Two shafts, one inside the other, drive a robot's wrist. The hollow outer one needs a gear at its front end, which must also support the inner one.

z = 0 is the front of the outer shaft's 20 x 32 x 7 ball bearing.

- Outer shaft: an 18.03 mm seat from z = 0 to 12, with a 14 mm bore.
- The bearing's inner ring is 23.8 mm across. The gear may touch only that ring.
- A still keeper disc with a 29 mm hole lies at z = 0 to 2.
- Inner shaft: needs a 10 x 19 x 5 bearing at z = 13 to 18. Its own gear begins right after that.
- Driven wheel: module 1, 42 teeth, z = 9 to 17, 36 mm away.
- Peak torque 3.9 N m, both ways.
- A key reaches the gear from the side at z = 3.5 only.
- Greased; 50 a year.

A 42-tooth wheel 36 mm away asks for 30 teeth. Their root diameter of 27.5 mm leaves 4.2 mm of steel round a 19 mm bearing seat, so the inner shaft's bearing fits inside the teeth and costs no length.

From the back, the bore is 18 mm for the shaft, then 16 mm for a 1 mm lip that stops the bearing, then 19 mm. The press fit of 0.03 mm gives about 50 MPa over 18 x 12 mm. With friction of 0.15 it holds some 47 N m, against the 3.9 needed. An M4 set screw at z = 3.5 is a second hold.

The hub is 27 mm across, which clears the keeper by 1 mm and lets the hob run out. Its first 0.5 mm is only 23.5 mm, so it bears on the inner ring alone. The teeth are 10 mm wide and overlap the wheel by 1 mm at each side. It is 16MnCr5, hobbed and case-hardened, with ground seats.

The model, in CadQuery:

```python
"""Outer pinion. Its levels are measured from further back: z = 462 here is the brief's z = 0."""

import math
import cadquery as cq


def polar(radius, angle):
    return radius * math.cos(math.radians(angle)), radius * math.sin(math.radians(angle))


PRESSURE_ANGLE = 20
WIDE_BACKLASH = 0.03  # on each wheel in the upper arm, whose centres can't be set: a mesh bears 0.08 of centre error, and dowels, bores and run-out make 0.06


def flank(module, teeth, shift=0, over=0.0, backlash=WIDE_BACKLASH):
    """Root, then five points up an involute flank: (radius, half the tooth's angle)."""
    alpha, pitch = math.radians(PRESSURE_ANGLE), module * teeth / 2
    base, root, tip = pitch * math.cos(alpha), pitch - module * (1.25 - shift), pitch + module * (1 + shift + over)
    involute = lambda a: math.tan(a) - a
    half = lambda r: math.degrees((module * (math.pi / 2 + 2 * shift * math.tan(alpha)) - backlash) / (2 * pitch) + involute(alpha) - involute(math.acos(min(base / r, 1))))
    return [(r, half(r)) for r in (root + (tip - root) * k / 5 for k in range(6))]


SMALL_BEARING = (10, 19, 5)
CARRIER_BEARING = 455
MODULE, TEETH = 1, 30
GEAR_START, GEAR_END = 470, 480
OUTER_STUB = 18
PINION_SCREW_AT = 465.5
PINION_SCREW = 4
LEAD = 0.3  # chamfer on each open edge

start = CARRIER_BEARING + 7
tip = MODULE * (TEETH + 2) / 2
stub = OUTER_STUB / 2
seat = SMALL_BEARING[1] / 2

# The half section (r, z), up the outside and down the inside
section = [
    (stub + LEAD, start),
    (11.75 - LEAD, start),
    (11.75, start + LEAD),
    (11.75, start + 0.5),
    (13.5 - LEAD, start + 0.5),
    (13.5, start + 0.5 + LEAD),
    (13.5, GEAR_START),
    (tip - LEAD, GEAR_START),
    (tip, GEAR_START + LEAD),
    (tip, GEAR_END - LEAD),
    (tip - LEAD, GEAR_END),
    (seat + LEAD, GEAR_END),
    (seat, GEAR_END - LEAD),
    (seat, GEAR_END - 5),
    (8 + LEAD, GEAR_END - 5),
    (8, GEAR_END - 5 - LEAD),
    (8, GEAR_END - 6 + LEAD),
    (8 + LEAD, GEAR_END - 6),
    (stub, GEAR_END - 6),
    (stub, start + LEAD),
]
piece = cq.Workplane("XZ").polyline(section).close().revolve(360, (0, 0, 0), (0, 1, 0))

# The screw hole, through the wall on +X
screw_hole = cq.Workplane("YZ", origin=(0, 0, PINION_SCREW_AT)).circle(PINION_SCREW / 2).extrude(tip)
piece = piece.cut(screw_hole)

# The tooth gaps; a tooth stands on +X
points, step = flank(MODULE, TEETH, over=0.05), 360 / TEETH
near, far = [polar(r, a) for r, a in points], [polar(r, step - a) for r, a in points]
gap = (
    cq.Workplane("XY", origin=(0, 0, GEAR_START))
    .spline(near)
    .threePointArc(polar(points[-1][0] + 0.1, step / 2), far[-1])
    .spline(far[::-1])
    .close()
    .extrude(GEAR_END - GEAR_START)
)
gaps = cq.Workplane("XY").polarArray(0, 0, 360, TEETH).eachpoint(lambda loc: gap.val().moved(loc))

result = piece.cut(gaps)
```
